- Fixes the stub shaft of a swinging arm to a lift carriage.
- Datum: the arm's axis, and the carriage face as zero. Seen from the arm, angles start level on the right; 90 degrees is up.
- Carriage: 12 mm plate with a 70 mm bore and six M10 threads on a 194 mm circle at 55, 90, 125, 235, 270 and 305 degrees.
- Shaft: 60 mm end, seated 11 mm ahead of the carriage face. It has five M8 threads at 60 to 300 degrees and an 8 mm dowel at 0, all on a 34 mm circle. The screws enter from the carriage side.
- The arm's rear face passes 16 mm ahead of zero. With the arm level, it reaches 67 mm above and below the axis. A 10 mm pin in it, at radius 54, reaches back to 8 mm. It travels from 60 to 210 degrees and must be stopped within 6 degrees beyond either end.
- Loads: 530 N·m of overhang, 300 N·m about the axis, 1.1 kN of weight.
- 50 a year, in a dusty works.

Everything centres on one axis, so the flange is turned from a slice of C45 bar. A 4 mm spigot fits the carriage's 70 mm bore, and a 60 mm recess, 3 mm deep, centres the shaft.

The overhang tips the flange about a level line, so the screws above and below the axis resist it best. The most heavily loaded M10 sees about 530,000 x 97 / 44,100 = 1.2 kN. Their heads are sunk, since the arm passes close by. The shaft is screwed on first, so the M10 screws go in above and below the level arm, which their heads clear by 97 x sin 55° - 11.2 - 67 = 1.3 mm. A diameter of 226 mm leaves nearly 5 mm outside the heads.

The body is 14 mm thick, 2 mm short of the arm. The pin runs in a milled groove 12 mm wide and 6.5 mm deep, which clears its tip by 0.5 mm. The groove's centre line runs from 56 to 214 degrees. With the pin's 1 mm of play at each end, the arm stops about 5 degrees past its range, without a separate stop block.

The model, in build123d:

```python
"""Pivot flange."""

from math import cos, radians, sin
from build123d import *

CLEARANCE = {3: 3.4, 4: 4.5, 5: 5.5, 6: 6.6, 8: 9, 10: 11, 12: 13.5}
flange_d, flange_t, flange_spigot, flange_bolt_r, flange_bolt_step = 226, 14, 70, 97, 35
pivot_range, overrun = (-30, 120), 4
stop_pin_r = 54
stop_groove_w = 12
stop_groove_depth = 6.5
stop_angles = (180 - pivot_range[1] - overrun, 180 - pivot_range[0] + overrun)
X, Y, Z = Vector(1, 0, 0), Vector(0, 1, 0), Vector(0, 0, 1)
DOWN = (Align.CENTER, Align.CENTER, Align.MAX)
CUT = Mode.SUBTRACT


def at(spot, way=Z):
    """A place whose z points along way."""
    return Location(Plane(spot, x_dir=Y if abs(way.X) > 0.9 else X, z_dir=way))


def seats(spots, way=Z):
    return [at(spot, way) for spot in spots]


def ring(r, angles, z=0, x=0, y=0):
    return [(x + r * cos(radians(a)), y + r * sin(radians(a)), z) for a in angles]


def plan(z):
    return Plane.XY.offset(z)


flange_screws = seats(ring(flange_bolt_r, [a + k * flange_bolt_step for a in (90, 270) for k in (-1, 0, 1)], flange_t))
shaft_screws = seats(ring(17, range(60, 360, 60), -4), -Z)
shaft_dowel = seats(ring(17, [0], -4), -Z)


def bore(places, d, depth):
    with Locations(*places):
        Cylinder(d / 2, depth, align=DOWN, mode=CUT)


def clear(places, m, depth):
    bore(places, CLEARANCE[m], depth)


def countersink(places, m, depth):
    """For ISO 10642, whose head is 2.24 x the thread across."""
    clear(places, m, depth)
    with Locations(*places):
        Cone(m / 2, 1.12 * m, 0.62 * m, align=DOWN, mode=CUT)


def outline(corners):
    """A face through corners (u, v) or (u, v, radius)."""
    with BuildSketch() as sketch:
        Polygon(*(c[:2] for c in corners), align=None)
        for u, v, r in (c for c in corners if len(c) == 3 and c[2]):
            fillet(sketch.vertices().sort_by_distance((u, v, 0))[0], r)
    return sketch.sketch


def section(corners):
    """Half the section of a round piece through corners (r, z) or (r, z, chamfer), to revolve about z."""
    points = []
    for before, corner, after in zip(corners[-1:] + corners, corners, corners[1:] + corners[:1]):
        spot = Vector(*corner[:2])
        ends = [spot + (Vector(*p[:2]) - spot).normalized() * corner[2] for p in (before, after)] if len(corner) == 3 else [spot]
        points += [(p.X, p.Y) for p in ends]
    return Plane.XZ * outline(points)


def stop_groove():
    """The way of the arm's stop pin on the flange."""
    with BuildSketch() as sketch:
        SlotArc(Edge.make_circle(stop_pin_r, start_angle=stop_angles[0], end_angle=stop_angles[1]), stop_groove_w)
    return sketch.sketch


r, spigot, floor = flange_d / 2, flange_spigot / 2 - 0.02, flange_t - 3
with BuildPart() as p:
    revolve(section([(0, -4), (spigot, -4, 0.8), (spigot, 0), (r, 0, 0.5), (r, flange_t, 1.5), (30, flange_t, 0.5), (30, floor), (0, floor)]), Axis.Z)
    countersink(flange_screws, 10, flange_t)
    clear(shaft_screws, 8, floor + 4)
    bore(shaft_dowel, 8, floor + 4)
    extrude(plan(flange_t) * stop_groove(), stop_groove_depth, dir=-Z, mode=CUT)

result = p.part
```
